Please design the middle pressure tube of a survey vehicle that dives to 100 m in seawater. It fills the 700 mm between two shoulders and continues their 147 mm outline. At each end an acetal spigot enters by 35 mm. It is 140.4 mm across for the first 12.5 mm, and 138.6 mm from 14 mm on. Its two O-rings, 3.53 mm cord on a 133.4 mm root, lie 20.5 and 28.5 mm in. Each spigot has six M4 threads 9 mm in, at 30° from the top and every 60°, and a 4 mm dowel 3.5 mm in, at 105° towards port, standing 3 mm proud. The aft one also has an M3 thread 10.3 mm in, at 120°, for a 20 mm zinc anode. A chassis 138.2 mm across slides through the whole length. The sea presses with 1.0 MPa all round and 17 kN on the ends. We need 30 a year, and price matters more than mass.

Collapse under outside pressure sets the wall. With 147 mm outside and a 139 mm bore, 4 mm of 6061-T6 holds 155,000 × (4/143)³ = 3.4 MPa, over three times the load. Drawn tube is turned and honed, which is cheaper than wound carbon at this volume.

The 139 mm bore squeezes the O-rings by 3.53 − 2.8 = 0.73 mm, and lets the chassis through. For the first 13 mm at each end the bore is 0.9 mm larger a side. The rings so pass the screw holes untouched, and then meet an 11° ramp 4.5 mm long. Six countersunk holes at each end keep the M4 heads under the surface.

A 4.3 mm wide slot in each rim takes the dowel, so the joint closes in one position. A flat 0.8 mm deep on the aft rim seats the anode. Its hole lies in the relieved mouth, on the wet side of the seals.

The part in CadQuery (millimetres):

```python
"""Main tube."""

import math
import cadquery as cq

CLEAR = {3: 3.4, 4: 4.5}
SUNK = 0.2  # countersunk heads lie this far under the face
SINK = 2.24 * 4 + 2 * SUNK


def radial(y, angle, r):
    """A place at radius r from the hull's axis, with z pointing outward."""
    a = math.radians(angle)  # angle 0 is up, 90 is port
    out = (math.sin(a), 0, math.cos(a))
    return cq.Workplane(cq.Plane((r * out[0], y, r * out[2]), (math.cos(a), 0, -math.sin(a)), out))


HULL_R = 73.5
Y_MAIN = 1100
Y_AFT = 1800
MAIN_L = Y_AFT - Y_MAIN
TUBE_BORE = 69.5
EDGE = 0.5
RELIEF, RELIEF_L, RAMP_L = 0.9, 13, 4.5  # the rings pass the screw holes untouched, and then meet an 11 degree ramp
HULL_SCREW_AT, HULL_SCREW_ANGLES = 9, range(30, 360, 60)
CLOCK_ANGLE = 105
CLOCK_SLOT = (4.3, 12.4)


def rim(y, way):
    return [(HULL_R - EDGE, y), (HULL_R, y + way * EDGE)][::way]


def seal_mouth(bore, y, way):
    """The mouth of a hull joint's bore, relieved to beyond the screw holes."""
    return [
        (bore + RELIEF + 0.3, y),
        (bore + RELIEF, y + way),
        (bore + RELIEF, y + way * RELIEF_L),
        (bore, y + way * (RELIEF_L + RAMP_L)),
    ][::way]


ANODE_R = 10
TUBE_ANODE_SEAT = (MAIN_L - ANODE_R - 0.3, 120, 72.7)
TUBE_ANODE_SEAT_D = 23

outside = [*rim(0, 1), *rim(MAIN_L, -1)]
inside = [*seal_mouth(TUBE_BORE, 0, 1), *seal_mouth(TUBE_BORE, MAIN_L, -1)]
part = (
    cq.Workplane("XY")
    .polyline([*outside, *inside[::-1]])
    .close()
    .revolve(360, (0, 0, 0), (0, 1, 0))
)

for y in (0, MAIN_L):
    width, length = CLOCK_SLOT
    part = part.cut(radial(y, CLOCK_ANGLE, TUBE_BORE).slot2D(length, width, 90).extrude(15))

part = part.cut(radial(*TUBE_ANODE_SEAT).circle(TUBE_ANODE_SEAT_D / 2).extrude(15))
part = part.copyWorkplane(radial(*TUBE_ANODE_SEAT)).hole(CLEAR[3], 4)

for y in (HULL_SCREW_AT, MAIN_L - HULL_SCREW_AT):
    for angle in HULL_SCREW_ANGLES:
        part = part.copyWorkplane(radial(y, angle, HULL_R)).cskHole(CLEAR[4], SINK, 90, depth=11)

result = part
```
